A polished steel piston, 1.3 mm across, slides 21 mm up and down through this seal and displaces a few microlitres of air, so any leak spoils the dose. The seal stays still in a cup. From the cup's floor the bore is 4.2 mm across up to 1.3 mm, then widens to 4.46 at 1.8 mm. A flat washer with a 1.6 mm hole is snapped down to 2.0 mm above the floor and holds the seal there. An air passage 2.1 mm across leaves through the floor.

One small motor moves eight pistons, so drag should stay near 0.2 N each. Grease is allowed. It works at 4 to 40 °C, with traces of ethanol. 80,000 are needed a year, plus spares that technicians fit.

Two jobs conflict here: the outside must be squeezed firmly, and the piston must be touched lightly. A plain O-ring would do both with the same squeeze. So I separate them into a thick ring and a thin skirt.

The ring is 2.3 mm high when free and is clamped to 2.0 mm, a squeeze of 13%. A band 4.4 mm across presses 0.1 mm into the wall of the 4.2 mm bore. The skirt is about 0.35 mm thick and leans inward and down to a lip of 1.1 mm bore, so it stretches by 0.1 mm a side on the piston. I estimate 0.65 N of contact force, which at a friction of 0.3 gives 0.2 N of drag; both are to be tested. The hollow behind the skirt faces the air passage, so pressure during dispensing pushes the lip onto the piston.

FKM stands the ethanol traces. The seal is pressed in a mould that parts just above lip and band, clear of both contact faces.

CAD program (OpenSCAD, mm):

```openscad
// Seal.

$fn = 96;

SEAL_H = 2;
SEAL_LIP_R = 0.55;
SEAL_BAND_R = 2.2;
SEAL_CLAMP = 0.3;

// A body of revolution about z, from [radius, height] points.
module turned(outline) {
    rotate_extrude()
        polygon(outline);
}

lip = SEAL_LIP_R;
band = SEAL_BAND_R;
top = SEAL_H + SEAL_CLAMP;

turned([
    [1.5, 0], [2, 0], [band, 0.6], [band, 0.85], [2.05, 1.4], [2, top],
    [1.6, top], [1.45, SEAL_H - 0.1], [1.1, SEAL_H - 0.1],
    [lip, 0.85], [lip, 0.6], [lip + 0.25, 0.6], [1.2, 1.3], [1.4, 1.3]
]);
```
